- Closes the cell bay of a toy's control box. It opens only with a screwdriver, and the screw must stay in it.
- Datum: middle of the box's underside; x lengthwise, z up.
- It lands on the base's rim at z = 9.7, 45 mm wide, from x = -36. A fixed cover begins at x = 15.1; a slot 7.2 mm wide, centred on y = 0 and open toward the lid, runs through its roof to x = 22.
- Hook on the base: 2.8 mm wide, z = 12.4 to 14.4, pointing to -x and ending at x = -35.6.
- Four cells lie beneath, tops at z = 14.65.
- Screw: M2.5 × 10, with a 1.8 mm neck and 4 mm of thread at the tip. Its insert stands at x = 18.8, y = 0, with its top at z = 8.3.
- A wall at x = 13.6 to 14.9 has a notch 7.2 mm wide, open above z = 12.8.
- Yearly need: 50,000.

One screw is quick for a parent, so the far end has to hold by itself. A 3.2 × 2.4 mm window in the end wall slides over the base's hook.

At the other end a tab 6.8 mm wide steps down through the notch and reaches over the insert. Its hole is 2.1 mm, wider than the screw's neck and narrower than its thread. The factory drives the screw through once. When it is undone, the 4 mm thread draws back into a sleeve 4.7 mm deep under the tab, and stops there.

The shell is polycarbonate, tough enough for the thin tab, with 1.3 mm walls and its roof at 16.5 mm. Two ribs end 0.3 mm above the cells and keep them down. The top has a sunk panel, 36 × 32 mm and 0.2 mm deep.

The mould opens at the rim, with one slide for the window.

CAD program (CadQuery, mm):

```python
"""Box lid."""

import math
import cadquery as cq

DRAFT, LEAST_DRAFT = 1, 0.6
CELL_D = 10.3
BOX_L, BOX_W, BOX_H, BOX_WALL, BOX_R, BOX_EDGE_R = 72, 45, 16.5, 1.3, 1.6, 2.6  # radii round the ends, and of the long edges
LID_SEAM = 9.7
BOX_SPLIT = 14.9
SPLIT_GAP = 0.4
PANEL, PANEL_X, PANEL_DEPTH = (36, 32), -10, 0.2
LID_SCREW_X, LID_TAB_W, LID_TAB_Z, LID_TAB_END, LID_RISER = 18.8, 6.8, 13, 21.8, 1.1
LID_BOSS_Z = 8.3
SLEEVE_D = 4.9
SLEEVE_BORE = 2.9
KEEPER_D = 2.1
CELL_PITCH = 10.5
CELL_Z = 9.5
CELL_PLAY = 0.3
SADDLES_X = (-24.5, 3.5)
BAY = (-34.6, 13.6)  # between the backs of the contact plates
HOLDER_T = 1.25
HOOK_Z = 12.4
HOOK_W = 2.8
HOOK_H = 2
HOOK_PLAY = 0.2


def drafted_disc(d, start, end, taper=DRAFT):
    """Diameter d on z = start, and narrower toward the end."""
    end_r = d / 2 - abs(end - start) * math.tan(math.radians(taper))
    return (
        cq.Workplane("XZ")
        .polyline([(0, start), (d / 2, start), (end_r, end), (0, end)])
        .close()
        .revolve(360, (0, 0, 0), (0, 1, 0))
    )


def drafted_block(length, width, start, end, taper=DRAFT):
    plane = cq.Plane(origin=(0, 0, start), xDir=(1, 0, 0), normal=(0, 0, end - start))
    return cq.Workplane(plane).rect(length, width).extrude(abs(end - start), taper=taper)


ROOF_Z = BOX_H - BOX_WALL


def box_block(inset, start, end):
    """The box's outline, less inset all round, drafted from start to end, with its round edges at that end."""
    return (
        drafted_block(BOX_L - 2 * inset, BOX_W - 2 * inset, start, end, taper=LEAST_DRAFT)
        .edges("|X and >Z")
        .fillet(BOX_EDGE_R - inset)
        .faces("<X or >X")
        .edges("not <Z")
        .fillet(BOX_R - inset)
    )


def box_top(seam, start, end):
    """The length of the box's upper shell between two values of x."""
    length = drafted_block(end - start, 2 * BOX_W, seam, 2 * BOX_H, taper=LEAST_DRAFT)
    return (
        box_block(0, seam, BOX_H)
        .cut(box_block(BOX_WALL, seam, ROOF_Z))
        .intersect(length.translate(((start + end) / 2, 0, 0)))
    )


riser = BOX_SPLIT + 0.1
lid = box_top(LID_SEAM, -BOX_L, BOX_SPLIT - SPLIT_GAP / 2)
lid = lid.cut(cq.Workplane(origin=(PANEL_X, 0, BOX_H)).box(*PANEL, 2 * PANEL_DEPTH))

# ribs over the cells
rib = drafted_block(HOLDER_T, 3 * CELL_PITCH + 4, ROOF_Z, CELL_Z + CELL_D / 2 + CELL_PLAY)
for x in SADDLES_X:
    lid = lid.union(rib.translate((x, 0, 0)))

# window for the hook
lid = lid.cut(
    cq.Workplane(origin=(-BOX_L / 2, 0, HOOK_Z + HOOK_H / 2))
    .box(3 * BOX_WALL, HOOK_W + 2 * HOOK_PLAY, HOOK_H + 2 * HOOK_PLAY)
)

# stepped tab for the screw
tab = (
    cq.Workplane("XZ")
    .polyline([
        (BAY[1], ROOF_Z), (riser, ROOF_Z), (riser + 0.05, LID_TAB_Z), (LID_TAB_END, LID_TAB_Z), (LID_TAB_END, LID_TAB_Z + BOX_WALL),
        (riser + LID_RISER + 0.05, LID_TAB_Z + BOX_WALL), (riser + LID_RISER, BOX_H), (BAY[1], BOX_H),
    ])
    .close()
    .extrude(LID_TAB_W / 2, both=True)
)
lid = lid.union(tab)

# The screw is driven through the keeper once, in the factory. Undone, its thread draws back into the sleeve and stops under the tab
screw = (LID_SCREW_X, 0, 0)
lid = (
    lid.union(drafted_disc(SLEEVE_D, LID_TAB_Z, LID_BOSS_Z, taper=LEAST_DRAFT).translate(screw))
    .cut(drafted_disc(SLEEVE_BORE, LID_BOSS_Z, LID_TAB_Z, taper=LEAST_DRAFT).translate(screw))
    .cut(cq.Workplane(origin=screw).circle(KEEPER_D / 2).extrude(BOX_H, both=True))
)

result = lid
```
